This ring tops a steriliser's chamber and holds its lid shut. Datum: its underside, on the axis. The shell, 400 mm bore, is welded below. A carrier plate with a hole of 235 mm radius lies under it, located by two 6 mm dowels that enter 5 mm, at x ±244. The lid's ring, 227 mm in radius, drops in. Its seal presses on a flat at 11 mm height, from 202 to 212 mm radius, and its retainers rest there out to 227. Six flat segments, each 188 mm wide and 5.7 mm thick, then slide out to 237 mm radius, their undersides 24 mm up. Their upper edges have a 1 mm chamfer. Under pressure the lid may rise 0.8 mm. It pushes up with 37 kN at 2.9 bar; the test is at 4.35. A sensor at 238 mm radius, 36.5 mm up, must find metal within 3 mm. The deck's opening has 256 mm radius. We need 300 yearly.

All of the lid's 37 kN ends in one groove, so this ring is cut from 316 plate and milled, with no weld of its own. The groove runs all round and is open to the bore, where a disc cutter reaches it.

The groove is 8 mm high: 5.7 mm for the segments, 1.5 mm below them and the 0.8 mm that the lid may rise. The mouth has 230 mm radius, 3 mm clear of the lid, so the segments bear on 6 mm of lip. Six of them make about 1,160 mm of edge, or 32 N/mm. The lip is 5.5 mm thick, and at its root the stress is 32 × 6 / (5.5² / 6) = 38 MPa.

The seal's flat is 30 mm wide. The rim is 36 mm up, 0.5 mm under the sensor. An outside radius of 253 mm leaves 14 mm of wall behind the groove and a 3 mm gap to the deck. A 1 mm chamfer guides the lid in, and the outer edge is rounded at 4 mm.

The part in CadQuery (millimetres):

```python
"""Collar."""

import cadquery as cq

BORE_R = 200
COLLAR_R = 253
MOUTH_R = 230
GROOVE_R = 239
COLLAR_EDGE = 4
LEAD_IN = 1
COLLAR_Z, LAND_Z, GROOVE_Z, GROOVE_TOP, RIM_Z = 730, 741, 752.5, 760.5, 766  # the locked lid has 0.8 of lift
DOWEL_X = 244
DOWEL_HOLE = (6, 6)
SIDES = (1, -1)


def turned(*outline):
    """A piece revolved from (radius, z) corners."""
    return cq.Workplane("XZ").polyline(outline).close().revolve(360, (0, 0, 0), (0, 1, 0))


def drilled(d, depth):
    """The room of a blind hole up from z = 0."""
    return turned((0, 0), (d / 2, 0), (d / 2, depth), (0, depth + 0.3 * d))


land, low, high, top = (z - COLLAR_Z for z in (LAND_Z, GROOVE_Z, GROOVE_TOP, RIM_Z))
collar = turned((BORE_R, 0), (COLLAR_R, 0), (COLLAR_R, top), (MOUTH_R + LEAD_IN, top), (MOUTH_R, top - LEAD_IN), (MOUTH_R, high), (GROOVE_R, high),
                (GROOVE_R, low), (MOUTH_R, low), (MOUTH_R, land), (BORE_R, land))
collar = collar.faces(">Z").edges(cq.selectors.RadiusNthSelector(-1)).fillet(COLLAR_EDGE)
for side in SIDES:
    collar = collar.cut(drilled(*DOWEL_HOLE).translate((side * DOWEL_X, 0, 0)))

result = collar
```
